Design the cover that closes the rear of a robot joint over its electronics and comes off for service. Take the plane of three M3 pillar tops as datum: they stand on a 64 mm circle round the joint axis, at 60°, 180° and 300° from the side port. The housing's rim is 107 mm outside and 101 mm inside; its centre lies 2.4 mm above the datum and 2 mm toward the port, and it leans 10°, rising toward the port. A soft gasket on the rim must be held to 2 mm. A self-adhesive disc, 93 mm across and 0.5 mm thick, will hide the fastenings. The joint works among spatter and dust at IP54, and 1,600 covers are needed a year.

The gasket needs a fixed gap, so the cap stands on the pillars and not on the foam. Three bosses reach down to them, each with a 2 mm floor under an M3 screw head.

At 1,600 a year with leaning faces, moulding in PC-ABS suits it. The mould opens along the joint axis, but the rim leans 10° to it. Lip and skirt therefore taper 12° from the rim's own normal, which leaves 2° of draft on the worst side. Bosses taper 1.5° and wells 1.7°.

The lip is 3.5 mm deep. It carries the gasket round its root and dips 1.5 mm into the housing.

Above the rim the wall slopes in at 32° to a face that leans 6°. The face is 2.8 mm thick under the 0.5 mm recess that lets the disc lie flush over the screw wells.

CAD program (build123d, mm):

```python
"""Large cap."""

import math
from types import SimpleNamespace
from build123d import *

CLEARANCE = {2: 2.4, 2.5: 2.9, 3: 3.4, 4: 4.5, 5: 5.5, 6: 6.6, 8: 9}
CAP_HEAD = {2: (3.8, 1.5), 2.5: (4.5, 2), 3: (5.5, 2.5), 4: (7, 3), 5: (8.5, 4), 6: (10, 5), 8: (13, 6)}  # ISO 4762: head, key
SEAM = 3
SEAM_PLAY = 0.6  # between the ring and the housing that turns against it
LAND_STEP = 0.5
SHOULDER_TILT, RIM_TILT, TOP_TILT = 16, 10, 6  # all rise toward the port
RIM_W = 3
CAP_BEVEL, CAP_WALL, CAP_EDGE, CAP_SKIRT = 32, 2.8, 1.5, 1.3
LIP_H, LIP_T, LIP_DRAFT, LIP_PLAY = 3.5, 1.3, 12, 0.1
GASKET_GAP = 2
DISC_T = 0.5
SEAL_W = 4
SPLINE_AT = 3
HUB_L = 8
CAM_AT = 6.5
CAM_T = 3
FRONT_WALL, PLATE_T, WASHER_T, SEAL_LIP = 8, 5, 1.2, 1
KEY_ANGLE = 180
KEY_AT = 3
POST_ANGLES = (60, 180, 300)
BRIDGE_ANGLE = 240
LOW_POST = 15
TOP_POST = 5
SHAFT_TAIL = 11
RING_T = 1.5
RING_GAP = 1.4
RING_SLEEVE = 2
NUT_T = 2.5
SHIM_T, SHIM_RANGE = 0.8, 0.6  # the shim under the joint's ring is chosen on the built joint, and sets its gap within 0.05
BOARD_T = 1.6
BRACKET_T = 1.5
BIG_REAR = SimpleNamespace(
    name="Arm", front_bearing=(30, 42, 7), rear_bearing=(25, 37, 7), shaft_seal=(30, 37, SEAL_W), inner_seal=(35, 42, SEAL_W), shaft_bore=20, rotor_bore=30, tube=19,
    cam_screw=2.5, cam_screws=6, cam_circle=12.5, post=3, post_flats=5.5, post_circle=32, mid_post=20, brake_circle=25.5, solenoid=14, solenoid_spigot=10, ears=9.5, brake_pin=5,
    neck=14, star_hub=17.5, star_root=20, star_tip=27, lining=18, nut_flats=22, track=13.5, ring_out=17.5, board=37, bracket=(12, 18),
    sockets={"J1": (30.5, 345), "J2": (29, 106), "J3": (22, BRIDGE_ANGLE), "J4": (30, 152), "J5": (29, 320), "J6": (30, 81), "J7": (22.5, 345)},
    lead_angle=282, lead_hole=7, cap_floor=2, cap_screw=5, preload=40)


class Joint(SimpleNamespace):
    """One size of joint. Its origin is where the axis meets the port's; z points to the cap, x to the port. Circles are radii."""

    def __init__(self, **sizes):
        super().__init__(**sizes)
        self.seam_r = self.barrel - 1
        self.land = self.spigot - LAND_STEP
        self.nose_face = -self.nose + SEAM / 2 + SEAM_PLAY
        self.flange_face = -self.nose - SEAM / 2 - self.socket
        self.spline_z = -self.nose + SPLINE_AT
        self.recess_z = self.spline_z - SEAL_W
        self.inner_z = self.spline_z + self.spline_w
        self.outer_z = self.inner_z + 1
        self.brim_z = self.outer_z + self.roller_w
        self.motor_z = self.brim_z + self.brim_t
        self.front_bearing_z = self.motor_z + FRONT_WALL - self.rear.front_bearing[2]
        self.washer_z = self.front_bearing_z - WASHER_T
        self.seal_z = self.washer_z - SEAL_LIP
        self.ledge_z = self.motor_z + self.motor_flange
        self.stack_z = self.motor_z + FRONT_WALL + 1 + self.winding
        self.plate_spigot = self.rear.rear_bearing[2] - 3
        self.rear_bearing_z = self.stack_z + self.stack + self.winding + 1
        self.retainer_z = self.rear_bearing_z + self.rear.rear_bearing[2]
        self.motor_end = self.rear_bearing_z + self.plate_spigot
        self.plate_z = self.motor_end + PLATE_T
        self.shaft_z = -self.nose + CAM_AT + CAM_T
        self.shaft_end = self.plate_z + SHAFT_TAIL
        self.board_z = self.plate_z + LOW_POST
        self.ring_z = self.board_z + BOARD_T + RING_GAP
        self.shim_z = self.ring_z - RING_SLEEVE - SHIM_T
        self.tube_z, self.tube_end = self.recess_z - HUB_L, self.ring_z + RING_T + NUT_T + SHIM_RANGE
        self.bracket_z = self.board_z + BOARD_T + self.rear.mid_post
        self.post_top = self.bracket_z + BRACKET_T + TOP_POST
        self.plate_circle = (self.stator + self.motor) / 2
        self.lead_circle = self.stator - 5.5
        self.stator_key = Rot(0, 0, KEY_ANGLE) * Pos(self.motor, 0, self.stack_z + KEY_AT) * Rot(0, 90, 0)
        self.ledge_bore = self.motor + 0.2
        self.mouth = self.rim_r - RIM_W
        self.port_seam = Plane((self.port, 0, 0), x_dir=(0, 1, 0), z_dir=(1, 0, 0)).location
        self.shoulder_plane = Plane(Pos(0, 0, self.shoulder) * Rot(0, -SHOULDER_TILT, 0))
        self.rim_plane = Plane(Pos(self.rim_shift, 0, self.rim) * Rot(0, -RIM_TILT, 0))
        self.top_plane = Plane(Pos(self.rim_plane.offset(self.cap).origin) * Rot(0, -TOP_TILT, 0) * Pos(self.disc * math.tan(math.radians(RIM_TILT - TOP_TILT)) * math.tan(math.radians(CAP_BEVEL)), 0, 0))


LARGE = Joint(
    name="Large", rear=BIG_REAR, barrel=60, wall=4, nose=63, port=75, blend=8, shoulder=52, rim=68.5, rim_r=53.5, rim_shift=2, cap=8.5, disc=46.5,
    spigot=54, socket=11, band=11, seam_screw=(4, 10), seam_screws=12, seam_screw_at=5.2, spigot_wall=6.5,
    gear=25, seat=55, seal=50, spline=42.5, spline_w=10, cup=31.75, cam_w=10, roller=44, roller_w=18, brim_t=3, motor_flange=6, ledge_t=8,
    outer_screw=(4, 35), outer_screws=12, outer_circle=51, output_screw=(4, 20), output_screws=16, output_circle=37.5, spline_ring=66, brim_ring=92,
    motor=47, stator=42.5, air_gap=26, stack=22, winding=5, slots=18, poles=16, rated=140, peak=204, speed=150, amps=10, brake_spring=250)
UP = (Align.CENTER, Align.CENTER, Align.MIN)


def half_section(*corners, at=Location()):
    """The half section of a round piece from (radius, z) or (radius, z, chamfer); a list among them is a smooth curve."""
    runs = []
    for k, corner in enumerate(corners):
        if isinstance(corner, list):
            runs.append(corner)
        elif len(corner) == 2:
            runs.append([corner])
        else:
            here = Vector(corner[:2])
            for other, end in ((corners[k - 1], -1), (corners[(k + 1) % len(corners)], 0)):
                toward = Vector((other[end] if isinstance(other, list) else other)[:2]) - here
                runs.append([here + toward.normalized() * corner[2]])
    with BuildSketch(Plane(at * Plane.XZ.location)) as sketch:
        with BuildLine():
            for run, following in zip(runs, runs[1:] + runs[:1]):
                if len(run) > 1:
                    Spline(*run)
                Line(run[-1], following[0])
        make_face()
    return sketch.sketch


def disc(plane, radius, stretch=1):
    with BuildSketch(plane) as sketch:
        Circle(radius) if stretch == 1 else Ellipse(radius * stretch, radius)
    return sketch.sketch


def around(radius, angle, z=0):
    return radius * math.cos(math.radians(angle)), radius * math.sin(math.radians(angle)), z


def posts(radius, z=0):
    return [around(radius, angle, z) for angle in POST_ANGLES]


def tan(angle):
    return math.tan(math.radians(angle))


def cap_bosses(s, mode):
    """They stand on the pillars"""
    boss = CAP_HEAD[s.rear.post][0] / 2 + 1.9
    with Locations(posts(s.rear.post_circle, s.post_top)):
        Cone(boss, boss + 20 * tan(1.5), 20, align=UP, mode=mode)


def cap_body(s):
    """The cap's outside: a bevel on the leaning rim, a face that leans less, and a lip that carries the gasket; the screws place the cap."""
    base, high, lip = s.rim_plane.offset(GASKET_GAP).location, s.cap + 6, s.mouth - LIP_PLAY
    skirt = s.rim_r - CAP_SKIRT * tan(LIP_DRAFT)
    with BuildPart() as cap:
        revolve(half_section((0, -LIP_H), (lip - LIP_H * tan(LIP_DRAFT), -LIP_H), (lip, 0), (s.rim_r, 0), (skirt, CAP_SKIRT),
                             (skirt - (high - CAP_SKIRT) * tan(CAP_BEVEL), high), (0, high), at=base), base.z_axis)
        cap_bosses(s, Mode.ADD)
        split(bisect_by=s.top_plane, keep=Keep.BOTTOM)
        fillet(cap.faces().filter_by(s.top_plane).edges(), CAP_EDGE)
    return cap.part


def cap_room(s):
    """The cap's inside, less its bosses"""
    base, high = s.rim_plane.offset(GASKET_GAP).location, s.cap + 6
    tip = s.mouth - LIP_PLAY - LIP_H * tan(LIP_DRAFT) - LIP_T
    bevel = s.rim_r + CAP_SKIRT * (tan(CAP_BEVEL) - tan(LIP_DRAFT)) - CAP_WALL / math.cos(math.radians(CAP_BEVEL))
    opening = s.rim_plane.offset(GASKET_GAP - LIP_H)
    with BuildPart() as room:
        loft([disc(opening, tip), disc(Plane(Pos(0, 0, high) * opening.location), tip - high * tan(1.5))])
        revolve(half_section((0, -high), (bevel, -high), (bevel, 0), (bevel - high * tan(CAP_BEVEL), high), (0, high), at=base), base.z_axis, mode=Mode.INTERSECT)
        split(bisect_by=s.top_plane.offset(-CAP_WALL - DISC_T), keep=Keep.BOTTOM)
        cap_bosses(s, Mode.SUBTRACT)
    return room.part


def cap_wells(s):
    """The recess for the disc, and the screw wells that it hides"""
    well, hole, floor = CAP_HEAD[s.rear.post][0] / 2 + 0.4, CLEARANCE[s.rear.post] / 2 + 0.1, s.rear.cap_floor
    with BuildPart() as wells:
        with Locations(s.top_plane.offset(-DISC_T).location):
            Cone(s.disc + 0.1, s.disc + 0.4, 2, align=UP)
        for place in map(Pos, posts(s.rear.post_circle, s.post_top)):
            revolve(half_section((0, 0), (hole, 0), (hole + 0.05, floor), (well, floor), (well + 20 * tan(1.5), 20), (0, 20), at=place), place.z_axis)
    return wells.part


s = LARGE

with BuildPart() as cap:
    add(cap_body(s))
    add(cap_room(s), mode=Mode.SUBTRACT)
    add(cap_wells(s), mode=Mode.SUBTRACT)

result = cap.part
```
